Middle stage of a toy's gear train, which runs at 800 rpm and carries at most about 12 mN m. All positions are along its pin, from the gearbox's middle plane.

- Driven by a 10-tooth pinion, module 0.5, shift +0.3, on a pin 10.5 mm away, with teeth from -0.9 to 1.65 mm. Reduction 3.2:1.
- Drives a 34-tooth wheel, module 0.5, shift -0.3, on a pin 11 mm away on the other side, with its face from -3.5 to -1.1 mm.
- Turns on a fixed 2 mm steel pin between walls at ±10.2 mm.
- Must run true, since nobody adjusts the mesh.
- Greased once. Yearly need: 200,000.

Both meshes follow from the neighbours. A reduction of 3.2 gives a wheel of 32 teeth, and 11 mm of centre distance with 34 teeth leaves a pinion of 10. Wheel and pinion are one acetal moulding, so no joint has to carry the torque. At the pinion that is 12/2.5 = 5 N on the teeth.

The wheel's face runs from -0.6 to 1.2 mm, inside the driving pinion's length. The small pinion goes on to -3.6 mm and covers the next wheel, which passes 0.5 mm beside the large one.

A gear gated at one side tends to come out oval. This one is filled through pin gates on the end of its hub, in a three-plate mould. A notch 0.4 mm deep across that end keeps the gate stubs off the gearbox wall. The hubs stop 0.1 mm short of the walls at both ends. The bore is 2.16 mm under the teeth and widens outward from there.

The part in CadQuery (millimetres):

```python
"""Second gear."""

import math
import cadquery as cq


def sin(angle):
    return math.sin(math.radians(angle))


def cos(angle):
    return math.cos(math.radians(angle))


def tan(angle):
    return math.tan(math.radians(angle))


MODULE, BACKLASH, SHIFT = 0.5, 0.08, 0.3
PINION_TEETH = 10
WHEEL_TEETH = (32, 34, 38)
WHEEL_X = [(-0.6, 1.2), (-3.5, -1.1), (-9.6, -4.8)]
PIN_D = 2
HUB_D = 4
CHAMBER = 10.2
GATE_SUNK = 0.4


def teeth(count, shift, first, z0):
    """Involute teeth of 20 degrees; one stands at the angle first."""
    pitch = MODULE * count / 2
    base, root, tip = pitch * cos(20), pitch + MODULE * (shift - 1.25), pitch + MODULE * (shift + 1 - math.copysign(0.05, shift))
    middle = (max(root, base) + tip) / 2

    def involute(r):
        a = math.acos(min(base / r, 1))
        return math.degrees(math.tan(a) - a)

    def wide(r):
        return math.degrees((MODULE * (math.pi / 2 + 2 * shift * tan(20)) - BACKLASH) / 2 / pitch) + involute(pitch) - involute(r)

    def at(r, a):
        return (r * cos(a), r * sin(a))

    sketch = cq.Workplane("XY", origin=(0, 0, z0)).moveTo(*at(root, first - wide(root)))
    for k in range(count):
        mid = first + 360 * k / count
        if k:
            sketch = sketch.lineTo(*at(root, mid - wide(root)))
        sketch = (
            sketch.threePointArc(at(middle, mid - wide(middle)), at(tip, mid - wide(tip)))
            .lineTo(*at(tip, mid + wide(tip)))
            .threePointArc(at(middle, mid + wide(middle)), at(root, mid + wide(root)))
        )
    return sketch.close()


def gear(count, shift, first, z0, z1):
    return teeth(count, shift, first, z0).extrude(z1 - z0)


def turned(d, z0, z1, end, draft0, draft1):
    """Round, d across from z0 to z1, narrowing from there to -end and end by the drafts."""
    r = d / 2
    return (
        cq.Workplane("XZ")
        .polyline([
            (0, -end),
            (r - (z0 + end) * tan(draft0), -end),
            (r, z0),
            (r, z1),
            (r - (end - z1) * tan(draft1), end),
            (0, end),
        ])
        .close()
        .revolve(360, (0, 0, 0), (0, 1, 0))
    )


def hub(d, z0, z1):
    """From both faces of a gear out to the gearbox's walls."""
    return turned(d, z0, z1, CHAMBER - 0.1, 1.2, 0.7)


def gate_notch():
    """Across a hub's end, so that the stubs of the pin gates stay clear of the gearbox's wall."""
    deep = GATE_SUNK + 0.1
    more = 2 * deep * tan(5)
    return (
        cq.Workplane("XY", origin=(0, 0, CHAMBER - deep))
        .rect(8, 1.4)
        .workplane(offset=deep)
        .rect(8 + more, 1.4 + more)
        .loft(ruled=True)
    )


def running_bore(z0, z1):
    """Runs on its pin from z0 to z1, under the teeth, and widens from there to both ends."""
    return turned(PIN_D + 0.16, z0, z1, CHAMBER, -0.6, -0.6)


stage = 0

result = (
    gear(WHEEL_TEETH[stage], -SHIFT, 90, *WHEEL_X[stage])
    .union(gear(PINION_TEETH, SHIFT, 0, WHEEL_X[stage + 1][0] - 0.1, WHEEL_X[stage][0]))
    .union(hub(HUB_D, WHEEL_X[stage + 1][0] - 0.1, WHEEL_X[stage][1]))
    .cut(running_bore(*((-4, 1.5), (-9.5, -1.5))[stage]))
    .cut(gate_notch())
)
```
